This part closes the battery bay on top of a camera drone and lies flush with the hull. Datum: x forward, z up from the floor, mm.
- Hull surface supplied; crown at z 358 (x -140), 367 (-15), 334 (105).
- Recess 2.5 deep, x -158.6 to 128.6, half width up to about 57. The part may lap over the hull behind it, which ends in a transom at x -170.
- Bay opening x -146 to 114, half width up to 47. The shell's ledge round it is 2 thick.
- Three quarter-turn studs, 3.2 diameter, head 6.4 × 1.6, at (-20, ±49.2) and (-149.5, 0), on seats at z 354, 354 and 353.5. None at the nose, which must still stay down. A rubber washer 5.6 × 0.8, let into the cover from below, keeps each stud in it.
- Seal: foam tape 2.5 × 2, 10 kPa at 25 %.
- Battery 180 long and 88 wide, top from x -89 to 89, at z 341 at x 0, falling 0.12 per mm forward; keep 2 clear.
- Two bonded panels, 1.7 thick and 0.8 proud: x -138 to -27 and -12 to 107, half width up to 46.
- Opened with a coin, in rain. 150 a year.

The cover follows a doubly curved skin and needs a hook, bosses and ribs underneath. At 150 a year I sinter it in PA12 and paint it, rather than pay for a tool with a slide.

The skin is 2.4 mm thick. Under its rim a rebate leaves 1.3 mm for the 2 mm foam, a 35 % squeeze. With no stud at the nose, a hook 40 mm wide and 8 mm long reaches about 5 mm under the shell's ledge; the slope of the nose takes up the rest. It is arched like the ledge, and a 4° wedge draws the nose down as the cover slides home.

Between hook and studs the foam could lift the edge, so a rib 2 mm thick and 6.5 mm deep runs round inside the opening. It is cut away to stay 2 mm off the battery. Each panel sits in a 1 mm recess on a ledge about 5 mm wide. Bosses of 8.8 mm take the studs, with the heads let in; the one at the tail still stands 0.7 mm proud of the skin. At the tail a tongue 20 mm wide gives a finger something to lift.

The part in CadQuery (millimetres):

```python
"""Cover frame."""

import math
import cadquery as cq

WALL = 2
BOND = 0.1
GAP = 0.3  # glue gap or play at a large sintered face
BELT_Z, BELT_FALL = 324, 0.12  # the crease under the upper skin: its height at x = 0 and its fall toward the nose
SEAM_Z, SEAM_FALL = 313.5, 0.105  # the chine, where the two shells are bonded
HULL = [  # x, crown z, shoulder y, z, belt y, chine y, belly y, z
    (-176, 354, 36, 352, 44, 46, 30, 298),
    (-140, 358, 47, 353, 56, 58, 34, 290),
    (-108, 361, 53, 354, 66, 69, 39, 284),
    (-80, 363, 56, 355, 82, 86, 43, 280),
    (-52, 365, 57, 355, 94, 100, 47, 276),
    (-15, 367, 58, 355, 96, 102, 52, 269),
    (20, 366, 58, 353, 96, 102, 56, 265),
    (52, 360, 57, 347, 93, 99, 56, 265),
    (80, 348, 54, 339, 79, 83, 54, 267),
    (105, 334, 48, 328, 61, 64, 50, 270),
    (125, 321, 37, 317, 46, 48, 39, 272),
    (144, 309, 22, 308, 28, 29.5, 22, 274),
]
HULL_STATIONS = 24
PAD_Z = 262
PAD_H = 24
COVER_EDGE = [(-158, 28), (-130, 45), (-85, 54), (-20, 56), (50, 55), (92, 51), (116, 39), (128, 24)]  # x, half width
HATCH_EDGE = [(-146, 28), (-122, 41), (-94, 47), (92, 47), (108, 36), (114, 24)]  # battery hatch
REAR_PANEL_EDGE = [(-138, 28), (-112, 39), (-75, 44), (-27, 46)]
FRONT_PANEL_EDGE = [(-12, 46), (45, 45), (85, 40), (107, 26)]
COVER_T = 2.4
PANEL_SUNK = 1
PANEL_LAP = 5
COVER_STUD_AT = [(-20, -49.2, 354), (-20, 49.2, 354), (-149.5, 0, 353.5)]
COVER_BOSS_D = 8.8
COVER_BOSS_H = 2.6
STUD_D = 3.2
STUD_HEAD = (6.4, 1.6)
STUD_RETAINER = (5.6, 0.8)
COVER_TAB_X, COVER_TAB_W, COVER_TAB_T = -176, 20, 1.6  # a finger lifts the cover by this tongue, which overhangs the transom
HOOK_W = 40
HOOK_T = 2.5
HOOK_REACH = 8
HOOK_PLAY, HOOK_WEDGE, HOOK_LEAD_IN = 0.05, 4, (3, 1.5)  # the hook is arched like the ledge, and wedges the nose down on the gasket: play, degrees, length and height of its ramp
GASKET_W = 2.5
GASKET_ROOM = 1.3
COVER_RIB_INSET, COVER_RIB_T, COVER_RIB_H = 2.8, 2, 6.5  # a rib under the cover, inside the hatch's edge, keeps it down on the gasket between the studs
BATTERY_SIZE = (180, 88, 54)
BATTERY_X = -2
BATTERY_Z = -37
BATTERY_R, BATTERY_ROOM = 6, 2  # the pack's upper edges, and the room that the cover's rib leaves round them
BELT = cq.Location((0, 0, BELT_Z), (0, 1, 0), math.degrees(math.atan(BELT_FALL)))


def stud_pins(d, start, end):
    """Round rods or holes at the cover's studs, between two heights over their places."""
    return (
        cq.Workplane("XY", origin=(0, 0, start))
        .pushPoints(COVER_STUD_AT)
        .cylinder(end - start, d / 2, centered=(True, True, False))
    )


def hull_row(x):
    """The hull's sizes at x, on curves that pass through the rows and never overshoot them."""
    rates = [[(v - u) / (b[0] - a[0]) for u, v in zip(a, b)] for a, b in zip(HULL, HULL[1:])]
    slopes = [rates[0], *([2 * p * q / (p + q) if p * q > 0 else 0 for p, q in zip(a, b)] for a, b in zip(rates, rates[1:])), rates[-1]]
    k = max(i for i in range(len(HULL) - 1) if i == 0 or HULL[i][0] <= x)
    h = HULL[k + 1][0] - HULL[k][0]
    t = (x - HULL[k][0]) / h
    return [(1 + 2 * t) * (1 - t) ** 2 * a + t * (1 - t) ** 2 * h * p + t * t * (3 - 2 * t) * b + t * t * (t - 1) * h * q for a, b, p, q in zip(HULL[k], HULL[k + 1], slopes[k], slopes[k + 1])]


def upper_points(x):
    """The upper section from under the left chine over the crown to under the right one."""
    _, crown, y, z, belt_y, chine_y, *_ = hull_row(x)
    belt, chine = BELT_Z - BELT_FALL * x, SEAM_Z - SEAM_FALL * x
    half = [(1.4 * chine_y - 0.4 * belt_y, 1.4 * chine - 0.4 * belt), (belt_y, belt), (0.47 * y + 0.53 * belt_y, 0.55 * z + 0.45 * belt), (y, z), (0.55 * y, 0.76 * crown + 0.24 * z)]
    return [cq.Vector(x, *p) for p in (*half, (0, crown), *((-a, b) for a, b in reversed(half)))]


def inset(points_at, x, depth):
    """A section moved into the hull, so that the wall is depth thick square to the skin."""
    points, ahead, behind = points_at(x), points_at(x + 8), points_at(x - 8)
    out = []
    for k, p in enumerate(points):
        ways = [(b - a).normalized() for a, b in zip(points[max(k - 1, 0) :], points[max(k - 1, 0) + 1 : k + 2])]
        along = (ways[0] + ways[-1]).normalized()
        inward, slope = cq.Vector(0, -along.z, along.y), (ahead[k] - behind[k]) * (1 / 16)
        out.append(p + inward * (depth * math.hypot(1, slope.dot(inward)) / along.dot(ways[0])))
    return out


def stations(start, end):
    return [start + (end - start) * k / (HULL_STATIONS - 1) for k in range(HULL_STATIONS)]


def upper_skin(depth=0.0, start=HULL[0][0], end=HULL[-1][0]):
    """All that lies deeper than depth under the upper skin, down to a little past the seam."""
    wires = []
    for x in stations(start, end):
        p = inset(upper_points, x, depth)
        dome = cq.Edge.makeSpline(p[1:-1], parameters=[0, 0.8, 1.7, 2.8, 4, 5.2, 6.3, 7.2, 8])
        wires.append(cq.Wire.assembleEdges([cq.Edge.makeLine(p[0], p[1]), dome, cq.Edge.makeLine(p[-2], p[-1]), cq.Edge.makeLine(p[-1], p[0])]))
    return cq.Workplane(obj=cq.Solid.makeLoft(wires))


def plan(edge, grow=0.0, corner=6):
    """An upright prism through the upper shell, on a faired outline of (x, half width) points."""
    points = [(x + grow * ((k == len(edge) - 1) - (k == 0)), y + grow) for k, (x, y) in enumerate(edge)]
    radius, z = corner + grow, PAD_Z + PAD_H
    side = cq.Edge.makeSpline([cq.Vector(x, y, z) for x, y in points])
    tail, middle, nose = side.paramAt(0.0), side.paramAt(0.5), side.paramAt(1.0)

    def center(u):
        """The centre of a corner's arc that touches the side at u."""
        along = side.tangentAt(u, mode="parameter")
        return side.positionAt(u, mode="parameter") + cq.Vector(along.y, -along.x, 0) * radius

    touch = []
    for end, x in ((tail, points[0][0] + radius), (nose, points[-1][0] - radius)):
        a, b = end, middle
        for _ in range(50):
            u = (a + b) / 2
            if (center(u).x < x) == (end == tail):
                a = u
            else:
                b = u
        touch.append((a + b) / 2)

    flank = side.trim(*touch)
    rear = cq.Vector(points[0][0], center(touch[0]).y, z)
    front = cq.Vector(points[-1][0], center(touch[1]).y, z)
    half = [
        cq.Edge.makeTangentArc(flank.startPoint(), side.tangentAt(touch[0], mode="parameter") * -1, rear),
        flank,
        cq.Edge.makeTangentArc(flank.endPoint(), side.tangentAt(touch[1], mode="parameter"), front),
    ]
    ends = [cq.Edge.makeLine(p, cq.Vector(p.x, -p.y, z)) for p in (front, rear)]
    outline = cq.Wire.assembleEdges([*half, ends[0], *(e.mirror("XZ") for e in reversed(half)), ends[1]])
    return cq.Workplane("XY").newObject([outline]).toPending().extrude(100)


NOSE_SLOPE = math.atan((hull_row(HATCH_EDGE[-1][0])[1] - hull_row(HATCH_EDGE[-1][0] + HOOK_REACH)[1]) / HOOK_REACH)
HOOK = cq.Plane(
    origin=(HATCH_EDGE[-1][0], 0, hull_row(HATCH_EDGE[-1][0])[1]),
    xDir=(math.cos(NOSE_SLOPE), 0, -math.sin(NOSE_SLOPE)),
    normal=(0, -1, 0),
)


def hatch_outline(grow):
    points = [(x, -y) for x, y in HATCH_EDGE] + HATCH_EDGE[::-1]
    outline = cq.Wire.makePolygon([cq.Vector(x, y, PAD_Z + PAD_H) for x, y in points], close=True)
    return outline.fillet2D(5, outline.Vertices()).offset2D(grow)[0]


under, root, (ramp, drop) = COVER_T + BOND + WALL + HOOK_PLAY, COVER_EDGE[0][0], HOOK_LEAD_IN

rebate = upper_skin(COVER_T + BOND - GASKET_ROOM, -168, 136).cut(plan(COVER_EDGE, -GASKET_W - 0.1))

length, width, height = (size + 2 * BATTERY_ROOM for size in BATTERY_SIZE)
battery = cq.Workplane("XY").box(length, width, height).edges("|X").fillet(BATTERY_R + BATTERY_ROOM)
rib = (
    cq.Workplane("XY")
    .newObject([hatch_outline(-COVER_RIB_INSET), hatch_outline(-COVER_RIB_INSET - COVER_RIB_T)])
    .toPending()
    .extrude(100)
    .intersect(upper_skin(COVER_T - 0.5, -160, 130))
    .cut(upper_skin(COVER_T + COVER_RIB_H, -160, 130))
    .cut(cq.Workplane(obj=battery.val().moved(BELT * cq.Location((BATTERY_X, 0, BATTERY_Z + BATTERY_SIZE[2] / 2)))))
)

ledge_edge = HOOK.origin - cq.Vector(0, 0, under / math.cos(NOSE_SLOPE))
hook = (
    cq.Workplane(HOOK)
    .polyline([(-1, 0.5 - under), (HOOK_REACH - ramp, 0.5 - under), (HOOK_REACH, -under - drop), (HOOK_REACH, -under - HOOK_T), (-1, -under - HOOK_T)])
    .close()
    .extrude(HOOK_W / 2, both=True)
    .intersect(upper_skin(under, -170, 138).rotate(ledge_edge, ledge_edge + cq.Vector(0, 1, 0), HOOK_WEDGE))
)
hook_root = (
    cq.Workplane(HOOK)
    .polyline([(-4, -2), (0, -2), (0, -under - HOOK_T), (-4, -under - HOOK_T)])
    .close()
    .extrude(HOOK_W / 2, both=True)
)

over, top = 2 * BOND, 2 * BOND + COVER_TAB_T
tab_edge = [(COVER_TAB_X, top), (COVER_TAB_X, over), (root + 0.2, over), (root + 0.2, -1), (root + 4.5, -1), (root + 4.5, over), (root + 2, top)]
tab = (
    cq.Workplane("XZ")
    .polyline([(x, hull_row(x)[1] + z) for x, z in tab_edge])
    .close()
    .extrude(COVER_TAB_W / 2, both=True)
)

cover = (
    upper_skin()
    .cut(upper_skin(COVER_T, -170, 138).cut(stud_pins(COVER_BOSS_D, 0, 12)))
    .intersect(plan(COVER_EDGE))
    .cut(rebate)
)
for edge in (REAR_PANEL_EDGE, FRONT_PANEL_EDGE):
    cover = cover.cut(plan(edge, GAP).cut(upper_skin(PANEL_SUNK, -150, 120))).cut(plan(edge, -PANEL_LAP))
cover = (
    cover.cut(stud_pins(STUD_HEAD[0] + 2 * GAP, COVER_BOSS_H, 12))
    .cut(stud_pins(STUD_D + 2 * GAP, -1, 12))
    .cut(stud_pins(STUD_RETAINER[0] + 2 * BOND, -1, STUD_RETAINER[1] + 2 * BOND))
    .union(hook_root)
    .union(hook)
    .union(rib)
    .union(tab)
)

result = cover
```
